An unbalance motor has to shake a sieve through one cross member, which also supports the mesh; 40 are needed a year. The member fits between two frame plates 730 mm apart. Taking the middle of its top face as datum, six M5 screws come down through the mesh at 84, 240 and 324 mm to each side. The motor's foot, 24 mm wide, bolts to the rear face with two M8 screws, 60 mm to each side and 31 mm below the top. The motor weighs 1.65 kg and turns out 250 N at 30 Hz, on an axis 44 mm behind that face, so the member is twisted as well as bent. It works in salt water and falling sand.

Bending and twist together call for a closed section. I take 40 x 40 x 4 mm square tube in 6061-T6, sawn to 730 mm and welded between the plates.

The motor's force enters at the two bolts, 305 mm from the ends: 125 N x 305 mm = 38 N m. With a section modulus of 6,300 mm³ that is 6 MPa. At a hole's edge it may triple, to about 20 MPa. It has to be low, because 30 Hz means 108,000 cycles an hour on the welds.

The flat top supports the mesh. Six 7 mm holes run down through both walls, wide enough for an insulating bush round each M5 screw. The two 9 mm holes for the motor run from front to back, so its screws pull on both walls. They lie at 60 mm and the nearest mesh screw at 84, so the screws don't meet inside the tube.

The part in CadQuery (millimetres):

```python
"""Shaker bar."""

import cadquery as cq

SIDES = (-1, 1)  # left, right; a size named *_W is a distance from the centre plane
CLEAR = {3: 3.4, 4: 4.5, 5: 5.5, 6: 6.6, 8: 9, 10: 11, 12: 12.5}  # clearance holes
TUBE = 40
TUBE_WALL = 4
STRINGER_W = 365
MESH_SCREWS = (-240, -84, 84, 240)
WALL_SCREW_W = 324
BUSH_HOLE = 7
SHAKER_HOLES = 60
SHAKER_DOWN = 31


def cross_bar(section, half_length, holes, d=BUSH_HOLE, off=0):
    """A bar (width, height) or tube (width, height, wall) along y, hanging from z = 0, with a row of holes."""
    width, high, *wall = section
    profile = cq.Workplane("XZ").center(0, -high / 2).rect(width, high)
    if wall:
        profile = profile.rect(width - 2 * wall[0], high - 2 * wall[0])
    return (
        profile.extrude(half_length, both=True)
        .copyWorkplane(cq.Workplane("XY"))
        .pushPoints([(off, y) for y in holes])
        .hole(d)
    )


SHAKER_TUBE = TUBE, TUBE, TUBE_WALL
TUBE_HOLES = [*MESH_SCREWS, -WALL_SCREW_W, WALL_SCREW_W]
SHAKER_BOLTS = [(side * SHAKER_HOLES, -SHAKER_DOWN) for side in SIDES]

result = (
    cross_bar(SHAKER_TUBE, STRINGER_W, TUBE_HOLES)
    .copyWorkplane(cq.Workplane("YZ", origin=(TUBE / 2, 0, 0)))
    .pushPoints(SHAKER_BOLTS)
    .hole(CLEAR[8])
)
```
